The upper right side panel of a floor robot hangs over an open slot through which safety scanners look, so nothing may cross from z = 172 to 209 mm outside x = 380. Taking x outward from the centre line, y forward from the middle and z from the floor, it meets a girder at x = 376.2 with nine M5 threads at z = 190, 120 mm apart about y = 0, over a skirt's 1.9 mm lip, which ends at z = 200; its face is flush with the deck at x = 455, below lights at z = 300, and end panels begin at y = ±585.5, but leave the slot's back wall to this one up to the front corner at y = 595. It holds two windows, 100 x 60 mm, at y = ±310 and a stop button's 68 x 60 mm pocket at y = 453, all at z = 250, clears a scanner neck 74 mm across at x = 388, y = -603 and its body, which lies from y = -537 back, above z = 213 and inside x = 438, bears a hand leaning with 100 N, and is held by one person while unplugged; 300 a year.

The panel can be held only from behind the slot, so it is one folded section: a lip down to the screws, a shelf out over the slot, the outer wall, and a 15 mm return that stiffens its top edge. Laser and press brake make it without a tool of its own.

In 1.9 mm aluminium 5052-H32 it weighs about 1.1 kg, a third of steel, and is easily held in one hand. A push of 100 N down on the wall puts 7.5 N m into the lip's bend; over one screw pitch that is 7,500 / (120 x 1.9² / 6) = 104 MPa. A hand leaning inward on the top edge is worse: it acts 99 mm above the end of the skirt's lip, and 9,900 / 72.2 = 137 MPa, still under the 160 MPa at which 5052-H32 may begin to yield.

The shelf's underside lies at z = 209, just above the view. Holes of 6 mm give the M5 screws room to align the panel. Its wall ends at y = ±584.5, leaving 1 mm seams. At the scanner the lip stops at y = -534, and the shelf has a round notch of 81 mm, 3.5 mm clear of the neck.

The part in CadQuery (millimetres):

```python
"""Right band."""

import cadquery as cq

SKIN = 1.9
CLEAR = {3: 3.4, 4: 4.5, 5: 5.5, 6: 6.6, 8: 9, 10: 11, 16: 17}  # ISO 273 clearance holes
WIDTH = 910
GROUND = 30
SIDE_X = WIDTH / 2
BAND_LOW = 209
BAND_TOP = 299
CORE_X, CORE_Y = 380, 595  # back wall of the scanner slot
SEAM_Y, SEAM = 585, 1
RETURN = 15  # stiffening flange of the side panels
BAND_LIP_LOW = 176
LIP_SCREW_Z = 190
LIP_END_Y = 534
SIDE_SCREWS = [120 * k for k in range(-4, 5)]
RELIEF = 2
BAND_MID, OPENING_H, OPENING_R = 250, 60, 8
WINDOW_L = 100
SIDE_WINDOW_Y = 310
STOP_Y = 453
STOP_L = 68
LIDAR_X = 388
LIDAR_Y = -603
LIDAR_NOTCH = 81


def block(x0, x1, y0, y1, z0, z1):
    return cq.Workplane(origin=(x0, y0, z0)).box(x1 - x0, y1 - y0, z1 - z0, centered=False)


def opening(y, length, height=OPENING_H):
    """A punch for an opening in the band's wall, to be subtracted."""
    return (
        cq.Workplane("YZ", origin=(SIDE_X, y, BAND_MID))
        .rect(length, height)
        .extrude(-SKIN)
        .edges("|X")
        .fillet(OPENING_R)
    )


# folded sheet: lip, shelf, wall and return flange
band = (
    cq.Workplane("XZ")
    .polyline([
        (CORE_X, BAND_LIP_LOW),
        (CORE_X, BAND_LOW),
        (SIDE_X, BAND_LOW),
        (SIDE_X, BAND_TOP),
        (SIDE_X - RETURN, BAND_TOP),
        (SIDE_X - RETURN, BAND_TOP - SKIN),
        (SIDE_X - SKIN, BAND_TOP - SKIN),
        (SIDE_X - SKIN, BAND_LOW + SKIN),
        (CORE_X - SKIN, BAND_LOW + SKIN),
        (CORE_X - SKIN, BAND_LIP_LOW),
    ])
    .close()
    .extrude(SEAM_Y - SEAM / 2, both=True)
)

# inside and outside of each bend
for x, z, radius in (
    (CORE_X, BAND_LOW, SKIN),
    (CORE_X - SKIN, BAND_LOW + SKIN, 2 * SKIN),
    (SIDE_X - SKIN, BAND_LOW + SKIN, SKIN),
    (SIDE_X, BAND_LOW, 2 * SKIN),
    (SIDE_X - SKIN, BAND_TOP - SKIN, SKIN),
    (SIDE_X, BAND_TOP, 2 * SKIN),
):
    band = band.edges(cq.selectors.NearestToPointSelector((x, 0, z))).fillet(radius)

# the lip stops before the lidar and takes the row of screws
band = band.cut(block(0, CORE_X + SKIN + RELIEF / 2, -SEAM_Y, -LIP_END_Y, GROUND, BAND_MID))
screws = (
    cq.Workplane("YZ", origin=(CORE_X, 0, LIP_SCREW_Z))
    .pushPoints([(y, 0) for y in SIDE_SCREWS])
    .circle((CLEAR[5] + 0.5) / 2)
    .extrude(-2 * SKIN)
)
band = band.cut(screws)

# the lip runs on to the corner
band = band.union(
    block(CORE_X - SKIN, CORE_X, SEAM_Y - SEAM / 2, CORE_Y - SEAM, BAND_LIP_LOW, BAND_LOW - SKIN - RELIEF)
)

# lets the shelf slide in round the lidar
notch = (
    cq.Workplane("XY", origin=(0, 0, BAND_LOW))
    .moveTo(0, LIDAR_Y - LIDAR_NOTCH / 2)
    .lineTo(LIDAR_X, LIDAR_Y - LIDAR_NOTCH / 2)
    .threePointArc((LIDAR_X + LIDAR_NOTCH / 2, LIDAR_Y), (LIDAR_X, LIDAR_Y + LIDAR_NOTCH / 2))
    .lineTo(0, LIDAR_Y + LIDAR_NOTCH / 2)
    .close()
    .extrude(SKIN)
)
band = band.cut(notch)

for y, length in ((-SIDE_WINDOW_Y, WINDOW_L), (SIDE_WINDOW_Y, WINDOW_L), (STOP_Y, STOP_L)):
    band = band.cut(opening(y, length))

result = band
```
